This part closes the battery well on a painting robot's base, and shields the well's two ends from knocks and water jets. Take the middle of the well's top face as datum, x toward the robot's waist and y across. The opening is 42 mm in x and 168 in y; the well's ends stand at y ±103. A 1 mm rubber gasket, reaching x ±33, lies on the rim, which has M5 threads at (±16, ±93) and (±27, 0). The roof of the base's connector box lies 69 mm below the datum. A turntable turns past at x = 40, and parts of the turret sweep over the well 14 mm above its face. The batteries are changed now and then, by hand tools. 300 are needed a year.

The hood must press a gasket flat and guard two ends, so one folded strip does both jobs. It is 3 mm DC01 steel, laser-cut with its six 5.5 mm holes, bent twice and painted. At 300 a year that needs no tool of its own.

The top is 240 mm across and 70 mm deep. It runs from x = −33, level with the gasket, to x = 37, which leaves 3 mm to the turntable. On the gasket its upper face lies 4 mm over the rim, so low button heads still pass well under the turret.

The two legs hang 14 mm outside the well's ends and stop 3 mm above the connector box. A gap of 1 mm would be too little: the gasket gives by 0.1 to 0.2 mm, and the roof is left as cast, so it can stand 1 to 2 mm high. A leg that met it would take force off the gasket, and the well could leak. Of the 3 mm, at least 3 − 0.2 − 2 = 0.8 mm stays free, so the screws' whole force goes into the gasket. The legs still cover the ends, but for the lowest 3 mm. The bends have an inner radius of 3 mm, one sheet thickness.

The part in FreeCAD (millimetres):

```python
"""Battery hood, drawn where it stands on the robot: the middle of the well's top face is at x = -264, y = 0, z = 207."""

import FreeCAD as App
import Part
from FreeCAD import Vector

GASKET = 1  # drawn as cut; the screws squeeze it by a tenth to a fifth
CLEARANCE = {3: 3.4, 4: 4.5, 5: 5.5, 6: 6.6, 8: 9, 10: 11, 12: 13.5, 14: 15.5}
BOX_TOP = 138
WELL_X = (-293, -235)
WELL_TOP = 207
HOOD_X, HOOD_Y, HOOD_SHEET, HOOD_BOSS = (-297, -227), 120, 3, (27, 15)  # a boss halfway along each side of the well: place, across
HOOD_GAP = 3  # under the hood's legs: the box's roof is left as cast, and the gasket gives


def rounded_block(x0, x1, half_y, bottom, top, radius):
    """A block about y = 0 whose two long top edges are rounded."""
    block = Part.makeBox(x1 - x0, 2 * half_y, top - bottom, Vector(x0, -half_y, bottom))
    edges = [e for e in block.Edges
             if abs(e.CenterOfMass.z - top) < 0.01 and abs(abs(e.CenterOfMass.y) - half_y) < 0.01]
    return block.makeFillet(radius, edges)


WELL_MIDDLE = (sum(WELL_X) / 2, 0)
HOOD_SCREWS = [(u, v) for u in (-16, 16) for v in (-93, 93)] + [(HOOD_BOSS[0], 0), (-HOOD_BOSS[0], 0)]
HOOD_TOP = WELL_TOP + GASKET + HOOD_SHEET

# A strip that is bent at an inner radius of one thickness
hood = rounded_block(HOOD_X[0], HOOD_X[1], HOOD_Y, BOX_TOP + HOOD_GAP, HOOD_TOP, 2 * HOOD_SHEET)
hood = hood.cut(rounded_block(HOOD_X[0] - 1, HOOD_X[1] + 1, HOOD_Y - HOOD_SHEET,
                              BOX_TOP + HOOD_GAP - 1, HOOD_TOP - HOOD_SHEET, HOOD_SHEET))

# Clearance holes right through every plate and gasket under the heads
holes = [Part.makeCylinder(CLEARANCE[5] / 2, GASKET + HOOD_SHEET + 1,
                           Vector(WELL_MIDDLE[0] + u, WELL_MIDDLE[1] + v, WELL_TOP))
         for u, v in HOOD_SCREWS]
hood = hood.cut(holes)

result = hood
Part.show(result)
```
